A user lifts a centrifuge rotor, 6 kg with its plates, by this part with the fingers while the thumb presses a release button in its middle. Heights are from the top of the rotor's crossbar, which has a 16 mm centre hole: the 24.8 mm button slides from +13 mm down to a stop at +5 mm, a 13 mm return spring also stands at +5 mm, and the button's 7.9 mm rod carries a 12 mm clip that must stop against this part at -2 mm. It is held by two M4 screws along the crossbar and two M5 across it, all 24.5 mm from the axis, and must clamp the crossbar flat; trays swing past 34 mm from the axis, and 2,000 are made each year.

Fingers need a ledge and the button a guide, so the knob is a cup with a rim, turned from stainless 303.

The 46 mm rim overhangs a 29 mm neck by 8.5 mm. Its underside slopes at 30°, and 22 mm of height is left for fingers above the flange. The top is dished toward the button.

The 25 mm bore guides the button with 0.1 mm a side. Its floor, 5 mm up, carries the spring and stops the button. A 15.95 mm spigot centres the knob in the crossbar and reaches 2 mm down, where its end face stops the clip. The rod runs in an 8 mm hole through both.

The flange is 58 mm across and 3 mm thick, with the four screws outside the neck. The rim partly covers their heads, which is the price of a good grip: the long screws go in aslant and a short key tightens them.

The part in CadQuery (millimetres):

```python
"""Knob."""

from math import radians, tan
import cadquery as cq

EDGE = 0.4
SLIP = 0.05
M4_CLEAR, M5_CLEAR = 4.5, 5.5
SCREW_R = 24.5
HUB_D = 58
CENTRE_D = 16
FLANGE_T, NECK_D, RIM_D, RIM_T, RIM_LAND, KNOB_H, DISH_ANGLE = 3, 29, 46, 1.8, 1, 32, 30
DISH_Z = KNOB_H - (RIM_D / 2 - RIM_LAND - NECK_D / 2) * tan(radians(DISH_ANGLE))
NECK_Z = KNOB_H - RIM_T - (RIM_D - NECK_D) / 2 * tan(radians(DISH_ANGLE))
KNOB_BORE = 25
KNOB_FLOOR, SPIGOT_L, GUIDE_D = 5, 2, 8


def rims(part, *places):
    """The round edges about the Z axis at each (diameter, height)."""
    return part.edges("%CIRCLE").filter(
        lambda e: any(abs(2 * e.radius() - d) < 0.01 and (e.Center() - cq.Vector(0, 0, z)).Length < 0.01
                      for d, z in places))


knob = (
    cq.Workplane("XZ")
    .polyline([(0, 0), (HUB_D / 2, 0), (HUB_D / 2, FLANGE_T), (NECK_D / 2, FLANGE_T), (NECK_D / 2, NECK_Z),
               (RIM_D / 2, KNOB_H - RIM_T), (RIM_D / 2, KNOB_H), (RIM_D / 2 - RIM_LAND, KNOB_H), (NECK_D / 2, DISH_Z),
               (KNOB_BORE / 2, DISH_Z), (KNOB_BORE / 2, KNOB_FLOOR), (0, KNOB_FLOOR)])
    .close()
    .revolve(360, (0, 0, 0), (0, 1, 0))
    .union(cq.Workplane("XY").circle((CENTRE_D - SLIP) / 2).extrude(-SPIGOT_L))
    .cut(cq.Workplane("XY", origin=(0, 0, -SPIGOT_L)).circle(GUIDE_D / 2).extrude(SPIGOT_L + KNOB_H))
)
knob = rims(knob, (HUB_D, 0), (HUB_D, FLANGE_T), (RIM_D, KNOB_H), (KNOB_BORE, DISH_Z),
            (CENTRE_D - SLIP, -SPIGOT_L)).chamfer(EDGE)
knob = rims(knob, (NECK_D, FLANGE_T)).fillet(EDGE)
for clear, angle in ((M4_CLEAR, 0), (M5_CLEAR, 90)):
    knob = knob.cut(cq.Workplane("XY").polarArray(SCREW_R, angle, 360, 2).circle(clear / 2).extrude(FLANGE_T))

result = knob
```
